A hood of 1.5 mm sheet covers the drink machines on a kiosk's counter. Its roof is open along the front edge and needs stiffening there.

Heights are from the counter, depths from the hood's back. The roof's underside is at 576.5 and its front edge at 548 deep. It is flat over 950 mm of width, between rounded shoulders that run down into the sides. Below it the brewer's top is at 556. Three hinge leaves under the front edge start at 529 deep and carry a flap of about 0.9 kg. An opening in the roof ends at 243 deep.

Someone may lean on the middle of the edge with 100 N. It is warm and humid in there. The hood is steel and is coated when complete. We build 100 hoods a year.

Only 20.5 mm is free between roof and brewer, so the section has to be flat and closed. I take 40 x 15 x 2 tube in S235. It leaves 5.5 mm over the brewer.

The length is 950 mm, the whole flat of the roof, so its ends lie where the shoulders begin and the load can go down the sides. Taken as supported at both ends, with I about 6,700 mm4, it bends 100 x 950^3 / (48 x 210,000 x 6,700) = 1.3 mm under 100 N. The stress is 23,750 x 7.5 / 6,700 = 27 MPa. The roof sheet alone, 548 wide, has an I of only about 150 mm4.

Stock tube needs two saw cuts, but no holes and no bends. It is welded under the roof and coated with the hood. With open ends the coating would reach only a little way in, and the rest of the bore would stay bare steel and rust in the warm, humid air. So the tube is cut to 946 mm and a 40 x 15 plate, 2 mm thick and with the tube's 4 mm corners, is welded tight all round on each end before coating, which keeps the length at 950 mm. These welds are dressed flush, so that the beam lies flat against the roof.

CAD program (build123d, mm):

```python
"""Hood beam, centred on the origin: x is depth in the hood, y is up and z runs along the beam. In the hood its middle lies 500 deep and 569 above the counter."""

from build123d import *

TUBE, TUBE_WALL, TUBE_R = 40, 2, 4  # default side, wall and outer corner radius
HOOD_HALF = 525
HOOD_R = 50
BEAM = (40, 15)
END_T = 2  # plates welded tight on the tube's ends; they keep the damp out of its bare bore
CUT = Mode.SUBTRACT
WAY = {"x": Vector(1, 0, 0), "y": Vector(0, 1, 0), "z": Vector(0, 0, 1)}
O = (0, 0)


def plane(axis, at):
    return {"x": Plane.YZ.offset(at), "y": Plane.XZ.offset(-at), "z": Plane.XY.offset(at)}[axis]


def rects(width, height, points, r=0, angle=0):
    with BuildSketch() as s:
        with Locations(*points):
            RectangleRounded(width, height, r, rotation=angle) if r else Rectangle(width, height, rotation=angle)
    return s.sketch


def slab(axis, sketch, a, b, mode=Mode.ADD):
    """Extrudes a sketch from a to b along the axis."""
    return extrude(plane(axis, min(a, b)) * sketch, amount=abs(b - a), dir=WAY[axis], mode=mode)


def square_tube(length, w=TUBE, h=TUBE):
    with BuildPart() as p:
        slab("z", rects(w, h, [O], TUBE_R), -length / 2, length / 2)
        slab("z", rects(w - 2 * TUBE_WALL, h - 2 * TUBE_WALL, [O], TUBE_R - TUBE_WALL), -length / 2, length / 2, CUT)
    return p.part


def make_hood_beam():
    half = HOOD_HALF - HOOD_R
    with BuildPart() as p:
        add(square_tube(2 * (half - END_T), *BEAM))
        for side in (-1, 1):
            slab("z", rects(*BEAM, [O], TUBE_R), side * (half - END_T), side * half)
    return p.part


result = make_hood_beam()
```
